Between a conveyor's shelf and its side rail, 385 mm above, we need a fixed wall that separates the motor from its chains and carries the electrical gear.

Dimensions are along the bed from the motor shaft (y) and up from the shelf (z). The 22 mm shaft passes through at z 181. It can be set 13 mm up or down and 4 mm each way along. The gearbox's front is 5 mm behind the wall's outer face. On that face go a chain guard, with M6 screws at y ±113, z 60 and 325; a starter, with M4 screws at y 190, z 170 and 330; and an M6 earth screw at y 150, z 110. The cross tubes between the legs limit the wall to y -580 and +475.

At rated torque the chains pull rail and shelf together with 1,330 N. We build 100 a year.

The wall is one flat S235 plate, 395 x 385 x 3 mm, laser cut and welded to shelf and rail. Three millimetres leave 2 mm to the gearbox. It runs from y -125 to +270, so the guard and the starter fit side by side.

As a strut between shelf and rail it would buckle at about π² x 210,000 x 889/385² = 12 kN with hinged edges. The slot takes a little off that, and the chains' rated pull is only 1,330 N.

The shaft's slot is 34 mm wide and 60 mm high, which leaves at least 2 mm round the shaft at every setting. The guard's and earth screw's holes are 8.2 mm, for M6 weld nuts behind the plate, so these screws go in from the front alone. The starter has plain 4.5 mm holes.

CAD program (FreeCAD, mm):

```python
"""Guard plate, drawn lying flat: x is the brief's y (along the bed from the motor shaft), y is its z (up from the shelf), and the outer face is on z = 0."""

import FreeCAD as App
import Part
from FreeCAD import Vector
from math import sqrt

CHAIN_PITCH = 12.7
PITCH = 10 * CHAIN_PITCH
TUBE, LEG_LEN = 40, 425
PLATE_T = 10
FLOOR_GAP = 35
BASE_Z = FLOOR_GAP + PLATE_T
SHELF_Z, TOP_Z = BASE_Z + TUBE, BASE_Z + LEG_LEN
RAIL_T = 3
AXLE_H = 42
AXLE_Z = TOP_Z + AXLE_H
CAP_R = 2
GUARD_NUT_HOLE = 8.2
MOTOR_DROP = sqrt((20 * CHAIN_PITCH) ** 2 - (PITCH / 2) ** 2)  # twenty links in each strand
MOTOR_Z = AXLE_Z - MOTOR_DROP
MOTOR_SHIFT = 4  # the motor plate slides so far each way along the bed, until both drive chains are equally tight
GUARD_PLATE_H = TOP_Z - SHELF_Z
GUARD_PLATE_Y = (-125, 270)
GUARD_SCREWS = [(y, z) for y in (-113, 113) for z in (60, 325)]
SHAFT_SLOT_W, TENSION_TRAVEL = 26 + 2 * MOTOR_SHIFT, 26
STARTER_AT = (190, 250)
STARTER_PITCH = 160
SMALL_HOLE = 4.5
STARTER_SCREWS = [(STARTER_AT[0], STARTER_AT[1] + s * STARTER_PITCH / 2) for s in (-1, 1)]
EARTH_AT = (150, 110)

plate = Part.makeBox(GUARD_PLATE_Y[1] - GUARD_PLATE_Y[0], GUARD_PLATE_H, RAIL_T, Vector(GUARD_PLATE_Y[0], 0, 0))
plate = plate.makeFillet(CAP_R, [e for e in plate.Edges if e.BoundBox.ZLength > RAIL_T / 2])

r = SHAFT_SLOT_W / 2
low = MOTOR_Z - SHELF_Z - TENSION_TRAVEL / 2
high = low + TENSION_TRAVEL
outline = Part.Wire([
    Part.LineSegment(Vector(r, low, -1), Vector(r, high, -1)).toShape(),
    Part.Arc(Vector(r, high, -1), Vector(0, high + r, -1), Vector(-r, high, -1)).toShape(),
    Part.LineSegment(Vector(-r, high, -1), Vector(-r, low, -1)).toShape(),
    Part.Arc(Vector(-r, low, -1), Vector(0, low - r, -1), Vector(r, low, -1)).toShape(),
])
cutters = [Part.Face(outline).extrude(Vector(0, 0, RAIL_T + 2))]
for x, y in [*GUARD_SCREWS, EARTH_AT]:
    cutters.append(Part.makeCylinder(GUARD_NUT_HOLE / 2, RAIL_T + 2, Vector(x, y, -1)))
for x, y in STARTER_SCREWS:
    cutters.append(Part.makeCylinder(SMALL_HOLE / 2, RAIL_T + 2, Vector(x, y, -1)))

result = plate.cut(cutters)
Part.show(result)
```
